A control cabinet's front is 1.5 mm sheet with a door opening 526 mm wide. Inside the opening runs a welded frame that stiffens the sheet and carries the door seal. Please design its horizontal piece; the same part must serve at top and bottom.

Measure depth from the cabinet's front face, and x from the opening's middle. The frame's uprights are 3 mm thick. They line the opening from the sheet back to 31.5 mm, turn 30 mm inward there, and have 45° ends to meet yours. The foam seal, 22 mm wide and 12 mm thick, is glued to the front of the inward flange. The door is 20 mm deep and lies flush with the cabinet's front.

The door turns on an M5 shoulder screw at each end, at x = -249 and 8 mm deep. It weighs about 10 kg, which rests on a 3 mm nylon washer round the lower screw, and so on your piece. Wood dust must stay out. Eighty a year.

The piece has two jobs at right angles, lining the opening and backing the seal, so an angle section does both. I use 30 x 30 x 3 mm angle in S235, sawn from bar and welded in.

It is 532 mm long at its outside, and mitred at 45° at both ends. With the 3 mm wall this leaves 526 mm inside, level with the sheet's edge. The flange behind the seal starts 28.5 mm deep. The seal fills that to 16.5 mm, and the 20 mm door squeezes it by 3.5 mm.

The hinge screw needs a thread 23.5 mm forward of the angle's heel. Turning the piece over for the top would put that hole on the wrong side, so there are two, at x = ±249, and one part fits both places. Left open, the spare hole would let dust in: it lies 8 mm deep, in front of the seal, and opens a 5 mm way into the cabinet. So each piece gets an M5 x 5 set screw there, put in with sealant after painting and flush on the door's side. It stands out 2 mm behind the wall, less than the hinge screw's nut.

Three millimetres hold fewer than four turns of M5. That is enough to set the screw, and a nut behind it locks it. The door's weight goes through the washer into the angle itself.

The part in CadQuery (millimetres):

```python
"""Door sill."""

import cadquery as cq

SIDES = (-1, 1)
CABINET_D = 325
SHEET = 1.5
DOOR_W = 520
DOOR_GAP = 3
OPENING_W = DOOR_W + 2 * DOOR_GAP
JAMB = 30
JAMB_T = 3
PIVOT = (11 - DOOR_W / 2, 8 - CABINET_D)


def angle_section():
    return cq.Workplane("XY").polyline(
        [(0, 0), (JAMB, 0), (JAMB, JAMB_T), (JAMB_T, JAMB_T), (JAMB_T, JAMB), (0, JAMB)]
    ).close()


def jamb(length, pivot=False):
    """An angle along z, mitred; its heel is the origin, one leg lines the opening (+y), the other carries the seal (+x)."""
    mitre = (
        cq.Workplane("XZ")
        .polyline([(0, -length / 2), (JAMB, JAMB - length / 2), (JAMB, length / 2 - JAMB), (0, length / 2)])
        .close()
        .extrude(-JAMB)
    )
    angle = angle_section().extrude(length / 2, both=True).intersect(mitre)
    if pivot:  # one at each end, so that the same piece serves above and below; a set screw shuts the spare one
        holes = (
            cq.Workplane("YZ")
            .pushPoints([(SHEET + JAMB - CABINET_D - PIVOT[1], s * PIVOT[0]) for s in SIDES])
            .circle(5 / 2)
            .extrude(JAMB_T)
        )
        angle = angle.cut(holes)
    return angle


def make_door_sill():
    return jamb(OPENING_W + 2 * JAMB_T, pivot=True)


result = make_door_sill()
```
